When a fuse link melts, this spring-driven lever whips its tail out of the tube; until then, held up by the taut tail, it latches the folding fuse carrier. It turns 90° on a 4.9 mm shaft, the datum, in a gap 17.4 mm wide. The spring round the shaft is 14.8 mm in diameter and 13.4 mm long, with a 20 mm leg pointing ahead along its underside. The carrier's latch bar, 5 mm in diameter and 20 mm long, lies 10.5 mm ahead and 4 mm up on a 10 mm wide lug, and pushes forward with 60 N. The tail, a 3.2 mm flex under about 30 N, comes down some 43 mm ahead and runs back underneath to a stud 35 mm behind. A fixed ceiling 5 mm above the shaft, which starts 7.4 mm behind it and leaves the room overhead open, is there to end the turn. Hot gas and weather reach it. 30,000 a year.

A light lever moves fast, so this is a folded channel of 1.2 mm stainless 304, which stands gas and rain without plating. It comes from a progressive die.

The channel is 16.4 mm wide outside, 0.5 mm clear on each side, and 14 mm inside for the spring. Its floor lies 7.4 mm below the shaft, right under the spring's leg. Each cheek has a tooth with an upright face 13 mm ahead, where the latch bar rests. The 60 N acts only 4 mm above the shaft, so it adds just 0.24 N·m to what the tail must hold.

The floor runs on into a nose turned up by 70°, ending about 41 mm ahead. That long arm gives the tail a large stroke, about 30 mm. A 6 mm wide fork guides the 3.2 mm flex. The heel ends 5 mm behind the shaft, so it meets the ceiling after exactly a quarter turn.

The part in OpenSCAD (millimetres):

```openscad
// Flipper.

$fn = 96;

function polar(length, angle, start = [0, 0]) = start + length * [cos(angle), sin(angle)];

FLIPPER_T = 1.2;
FLIPPER_R = 1.2;
FLIPPER_W = 16.4;
FLIPPER_HEEL = -5;
FLIPPER_TIP = 30;
FLIPPER_EDGE = -3;
FLIPPER_HOLE = 5.1;
FLIPPER_CORNER = 1;
FORK_W = 6;
NOSE_W = 11;
NOSE_R = 5;
NOSE_ANGLE = 70;
COIL_R = 6.5;
COIL_WIRE = 1.8;
FLOOR = COIL_R + COIL_WIRE / 2;
NOSE_START = [FLIPPER_TIP, -FLOOR - FLIPPER_T / 2];
NOSE_KNEE = polar(5.5, 0, NOSE_START);
NOSE_END = polar(17, NOSE_ANGLE, NOSE_KNEE);
DETENT = [10.5, 4];
DETENT_D = 5;
LATCH = DETENT + [DETENT_D / 2, -DETENT_D / 2];
TOOTH_FRONT = polar(5.5, 90, LATCH);
TOOTH_TOP = polar(2, 65, TOOTH_FRONT);
TOOTH_BACK = polar(2.5, 0, TOOTH_TOP);
FLIPPER_SIDE = [
    [FLIPPER_HEEL, 5], [4, 5], [7, LATCH[1]],
    LATCH, TOOTH_FRONT, TOOTH_TOP, TOOTH_BACK,
    [17.5, FLIPPER_EDGE], [FLIPPER_TIP, FLIPPER_EDGE]
];
under = -FLOOR - FLIPPER_T;
eps = 0.01;

// A side view in XZ, extruded evenly about y.
module across(width) {
    rotate([90, 0, 0])
        linear_extrude(width, center = true)
            children();
}

// The side view, with its inner and outer corners rounded.
// It runs on below the floor, so that the bottom corners stay sharp.
module side() {
    low = under - 3 * FLIPPER_CORNER;
    offset(r = -FLIPPER_CORNER)
        offset(r = 2 * FLIPPER_CORNER)
            offset(delta = -FLIPPER_CORNER)
                polygon(concat([[FLIPPER_HEEL, low]], FLIPPER_SIDE, [[FLIPPER_TIP, low]]));
}

module channel_core() {
    r = FLIPPER_R + FLIPPER_T;
    translate([-FLIPPER_W / 2 + r, under + r])
        square([FLIPPER_W - 2 * r, 2 * FLIPPER_TIP - 2 * r]);
}

module channel() {
    translate([FLIPPER_HEEL - eps, 0, 0])
        rotate([90, 0, 90])
            linear_extrude(FLIPPER_TIP - FLIPPER_HEEL + 2 * eps)
                difference() {
                    offset(r = FLIPPER_R + FLIPPER_T) channel_core();
                    offset(r = FLIPPER_R) channel_core();
                }
}

// Flat stock bent along a middle line in XZ.
module nose_side() {
    bend = NOSE_R + FLIPPER_T / 2;
    center = NOSE_KNEE + [-bend * tan(NOSE_ANGLE / 2), bend];
    half = polar(FLIPPER_T / 2, NOSE_ANGLE - 90);
    steps = 24;
    polygon(concat(
        [[FLIPPER_TIP - eps, under]],
        [for (i = [0:steps]) polar(NOSE_R + FLIPPER_T, -90 + NOSE_ANGLE * i / steps, center)],
        [NOSE_END + half, NOSE_END - half],
        [for (i = [steps:-1:0]) polar(NOSE_R, -90 + NOSE_ANGLE * i / steps, center)],
        [[FLIPPER_TIP - eps, -FLOOR]]
    ));
}

module nose() {
    difference() {
        across(NOSE_W) nose_side();
        translate([NOSE_END[0], 0, NOSE_END[1]])
            rotate([0, -NOSE_ANGLE, 0])
                linear_extrude(2 * FLIPPER_T, center = true) {
                    circle(d = FORK_W);  // guides the link's tail
                    for (m = [0, 1])
                        mirror([0, m])
                            translate([-FLIPPER_CORNER, NOSE_W / 2 - FLIPPER_CORNER])
                                difference() {
                                    square(FLIPPER_CORNER + eps);
                                    circle(FLIPPER_CORNER);
                                }
                }
    }
}

module flipper() {
    difference() {
        union() {
            intersection() {
                channel();
                across(FLIPPER_W + 2 * eps) side();
            }
            nose();
        }
        rotate([90, 0, 0])
            cylinder(d = FLIPPER_HOLE, h = FLIPPER_W + 2, center = true);
    }
}

flipper();
```
